A crane's forearm is a hollow box that splits along its middle plane, and you are designing the near half. Distances are from the elbow pin, along the arm.

Two fork cheeks, 108 mm deep, hold the box at the elbow end. They lie on its sides, 32 mm from the middle plane, and stop at 632 mm. The hook's pin is at 2065 mm. It sits in a 12 mm thick lug with a flat tang, 26 mm wide, that reaches back into the box to 1905 mm and lies against the inside of your part, 28 mm from the middle plane. The hook needs the last 40 mm before its pin free.

The hook carries 2.94 kN, which bends the whole forearm with 3.3 kNm at 632 mm. Weight at the tip costs counterweight. 120 a year.

Bending falls from 3.3 kNm at the fork to almost nothing at the hook, and weight at the tip is dear, so the arm should taper. No stock tube does that. A folded channel does.

I use 4 mm S355, 100 mm deep at 530 mm and 46 mm deep at 2025. The big end runs 102 mm in between the fork cheeks for the weld. Where they stop, the closed box has a modulus near 30 cm³, so the stress is about 110 MPa.

The tip's depth comes from the lug. With a 6 mm inner radius each bend takes 10 mm, and 46 − 20 leaves exactly the 26 mm flat that the tang needs. The flanges are 32 mm high, so they end on the middle plane and the seam is a straight butt.

The blank is laser-cut, and the two bend lines simply converge. It needs no holes.

The model, in CadQuery:

```python
"""Near forearm half. x counts from the elbow pin; z = 0 is the outer face, and the arm's middle plane is at z = 32."""

import math

import cadquery as cq

UP = cq.Vector(0, 0, 1)
RATIO = 7
BC = 295
DF = RATIO * BC
FOREARM_W, FOREARM_T, FOREARM_BEND, FOREARM_DEPTH = 64, 4, 6, (100, 46)
FOREARM_ENDS = (530, DF - 40)


def folded(outline, lines, t, r, height):
    """A flat web with square flanges bent up along these lines."""
    p = cq.Workplane("XY").polyline(outline).close().extrude(t)
    c = math.sqrt(0.5)
    for a, b in lines:
        a, b = cq.Vector(*a), cq.Vector(*b)
        flange = (
            cq.Workplane(cq.Plane(origin=b, xDir=(b - a).cross(UP), normal=a - b))
            .moveTo(0, 0)
            .threePointArc(((r + t) * c, (r + t) * (1 - c)), (r + t, r + t))
            .lineTo(r + t, height)
            .lineTo(r, height)
            .lineTo(r, r + t)
            .threePointArc((r * c, r + t - r * c), (0, t))
            .close()
            .extrude((b - a).Length)
        )
        p = p.union(flange)
    return p


def taper(ends, depths, edge):
    (a, b), (m, n) = ends, [d / 2 - edge for d in depths]
    return [(a, -m), (b, -n), (b, n), (a, m)]


outline = taper(FOREARM_ENDS, FOREARM_DEPTH, FOREARM_BEND + FOREARM_T)
lines = [outline[:2], outline[2:]]

result = folded(outline, lines, FOREARM_T, FOREARM_BEND, FOREARM_W / 2)
```
